The hollow body of a toy squid plugs on to its head here, and the owner pulls it off again in play.

- Below: eight studs, 2 x 4 at 8 mm pitch, 4.88 mm across and 1.7 mm high.
- Above, 3.2 mm higher: the body's sockets on the same 2 x 4 grid. Two of them, at (4, -12) and (-4, 12) mm from the centre, squeeze a stud between pads 4.8 mm apart. The others are loose at 5.0 mm.
- The body comes off at up to 40 N; this piece must stay on the head.
- Each long side has a neighbour 8.1 mm from the centre line.
- A cross axle, 4.8 mm over 1.8 mm ribs, is pushed down through the centre until its 5.9 mm collar lands on the top face. It also grips in a part further down, and must not slide out by itself.
- Yearly need: 50,000.

What matters is which side lets go first. The body is held by two squeezed studs, while this plate sits on eight studs below and is also held by the axle. The margin over 40 N is to be tested on first shots.

The plate is 15.8 by 31.8 mm, which leaves 0.2 mm to the neighbours. Its upper studs are hollow, with a 3 mm bore and a wall of 0.94 mm. A squeezed stud can then spring slightly oval instead of scraping.

The underside is 2 mm deep. Its walls and three tubes between the studs do the gripping. The middle tube carries the cross-shaped hole, where two pads 4.7 mm apart pinch the 4.8 mm axle over the lower 2 mm. The flat top around the hole is the collar's stop.

It is ABS, injection moulded in a straight-draw tool parted at the top edge.

The model, in build123d:

```python
"""Neck plate. A plate of 2 x 4 studs with an axle hole."""

import math
from build123d import *

PITCH = 8.0
PLATE = 3.2
SIDE_GAP = 0.1
ONE, TWO, FOUR = (n * PITCH - 2 * SIDE_GAP for n in (1, 2, 4))
STUD_D, STUD_H, STUD_BORE = 4.88, 1.7, 3.0
SOCKET_D, SOCKET_H = 4.8, 2.0  # grips a stud by 0.08
SCALLOP = 0.02  # the seat that a stud has in a plate's inner walls
SIDE_WALL = (ONE - SOCKET_D) / 2
TUBE_D = PITCH * math.sqrt(2) - SOCKET_D
RIB = 1.0
LEAD_IN = 0.3
PLATE_DRAFT = 0.6
CROSS_D, CROSS_SLOT, CROSS_BORE = 4.92, 1.88, 3.14
AXLE_SEAT = 4.7  # two pads pinch the axle by 0.1
UP = (Align.CENTER, Align.CENTER, Align.MIN)


def grid(nx, ny, within=99):
    """Places on the stud grid, about the origin."""
    places = [((i - (nx - 1) / 2) * PITCH, (j - (ny - 1) / 2) * PITCH) for i in range(nx) for j in range(ny)]
    return [p for p in places if math.hypot(*p) < within]


def stud(hollow=False):
    with BuildPart() as part:
        Cylinder(STUD_D / 2, STUD_H, align=UP)
        chamfer(part.edges().sort_by(Axis.Z)[-1], LEAD_IN)
        if hollow:
            Cylinder(STUD_BORE / 2, STUD_H, align=UP, mode=Mode.SUBTRACT)
    return part.part


def cross(across, rib):
    """The four-ribbed section of an axle or of its hole."""
    with BuildSketch() as section:
        Rectangle(2 * across, rib)
        Rectangle(rib, 2 * across)
        Circle(across / 2, mode=Mode.INTERSECT)
    return section.sketch


def pads(across):
    """Two broad pads that reach in along y to a circle."""
    with BuildSketch() as section:
        Rectangle(CROSS_SLOT, across + RIB)
        Circle(across / 2, mode=Mode.SUBTRACT)
    return section.sketch


def cross_hole(depth, grip=0, seat=AXLE_SEAT):
    """An axle hole from z = 0 up, a slip fit with a round middle. Up to the height of its grip, it pinches two of the axle's ribs."""
    with BuildPart() as part:
        extrude(cross(CROSS_D, CROSS_SLOT), depth)
        Cylinder(CROSS_BORE / 2, depth, align=UP)
        if grip:
            extrude(pads(seat), grip, mode=Mode.SUBTRACT)
    return part.part


def slab(width, length=None, height=PLATE):
    """A plate's body from z = 0 up, round if it has no length; it narrows downward by its draft."""
    with BuildSketch() as outline:
        Rectangle(width, length) if length else Circle(width / 2)
    with BuildPart() as part:
        extrude(Pos(Z=height) * outline.sketch, -height, taper=PLATE_DRAFT)
    return part.part


with BuildPart() as part:
    add(slab(TWO, FOUR))
    with BuildSketch():
        Rectangle(TWO - 2 * (SIDE_WALL + SCALLOP), FOUR - 2 * (SIDE_WALL + SCALLOP))
        with Locations(*grid(1, 3)):
            Circle(TUBE_D / 2 + SCALLOP, mode=Mode.SUBTRACT)
        with Locations((0, -PITCH), (0, PITCH)):
            Circle(TUBE_D / 2 - RIB)
        with Locations(*grid(2, 4)):
            Circle(SOCKET_D / 2)
    extrude(amount=SOCKET_H, mode=Mode.SUBTRACT)
    with Locations(*[(x, y, PLATE) for x, y in grid(2, 4)]):
        add(stud(hollow=True))
    add(cross_hole(PLATE, grip=SOCKET_H), mode=Mode.SUBTRACT)

result = part.part
```
